Four posts hold the roof of a quadcopter's electronics bay 25 mm above its deck; design the post. Yearly need is 2,000.

An M3 screw comes in from each end on the axis, reaching 7 mm in from the deck and 6.3 mm from the roof. Soft fittings with 4.6 mm bores are pushed on from the top and have to stretch by about 0.4 mm to grip. When the craft lands upside down, the two front posts share about 150 N. Posts are fitted by hand, and the screw is driven from the far side of the deck and tightened to 0.4 N m. The craft is flown outdoors in wet grass, and every gram counts.

The fittings' bores and their stretch set the outside at 5 mm. Around an M3 thread that leaves a 1 mm wall, thin for plastic but ample in aluminium 6061-T6: 75 N on the ring between 3 and 5 mm, 12.6 mm², is 6 MPa.

The post is turned from bar, 25 mm long. Each end is drilled 10 mm deep and threaded for 8 mm, more than either screw reaches, so no screw bottoms before it clamps. Five millimetres stay solid in the middle.

A diamond knurl only 0.1 mm deep lets fingers hold the post while its screw is tightened, without cutting the soft bores. Little of the 0.4 N m reaches them. With friction of 0.15 at head, thread and post end, the screw pulls with about 620 N; its head rubs away 0.21 N m on the deck, and the thread passes 0.19 N m to the post. The post's end, pressed on the deck at a mean radius of 1.9 mm, holds 0.18 N m of that, which leaves under 0.02 N m. A firm pinch of 60 N, with friction of 0.5 on both sides, holds 60 N at a radius of 2.5 mm, or 0.15 N m. Chamfers of 0.3 mm at the ends help those bores on. Black anodising protects it from the wet.

CAD program (CadQuery, mm):

```python
"""Standoff. Knurled outside, tapped M3 at both ends."""

import cadquery as cq

STANDOFF_L = 25
M3 = 3
M3_PITCH = 0.5
LEAD_IN = 0.3
STANDOFF_D = 5
STANDOFF_THREAD_L, STANDOFF_DRILL_L = 8, 10
TAP_DRILL = M3 - M3_PITCH
KNURL_DEPTH, KNURL_TEETH, KNURL_ROWS, KNURL_L, KNURL_W = 0.1, 12, 20, 1.9, 1.1  # diamonds; every other row is turned by half a tooth

rise = STANDOFF_L / (KNURL_ROWS + 2)

diamond = [
    cq.Vector(STANDOFF_D / 2, y, z)
    for y, z in [(KNURL_W / 2, 0), (0, KNURL_L / 2), (-KNURL_W / 2, 0), (0, -KNURL_L / 2)]
]
tip = cq.Vector(STANDOFF_D / 2 - KNURL_DEPTH, 0, 0)
outlines = [diamond] + [[diamond[i - 1], diamond[i], tip] for i in range(4)]
dent = cq.Solid.makeSolid(
    cq.Shell.makeShell(
        [cq.Face.makeFromWires(cq.Wire.makePolygon(points, close=True)) for points in outlines]
    )
)

knurl = (
    cq.Workplane("XY")
    .pushPoints(
        [
            cq.Location(
                cq.Vector(0, 0, (row + 1.5) * rise),
                cq.Vector(0, 0, 1),
                (180 * row + 360 * tooth) / KNURL_TEETH,
            )
            for row in range(KNURL_ROWS)
            for tooth in range(KNURL_TEETH)
        ]
    )
    .eachpoint(dent)
)

standoff = (
    cq.Workplane("XY")
    .circle(STANDOFF_D / 2)
    .extrude(STANDOFF_L)
    .edges("%CIRCLE")
    .chamfer(LEAD_IN)
    .faces(">Z")
    .workplane()
    .cboreHole(TAP_DRILL, M3, STANDOFF_THREAD_L, STANDOFF_DRILL_L)
    .faces("<Z")
    .workplane()
    .cboreHole(TAP_DRILL, M3, STANDOFF_THREAD_L, STANDOFF_DRILL_L)
    .cut(knurl)
)

result = standoff
```
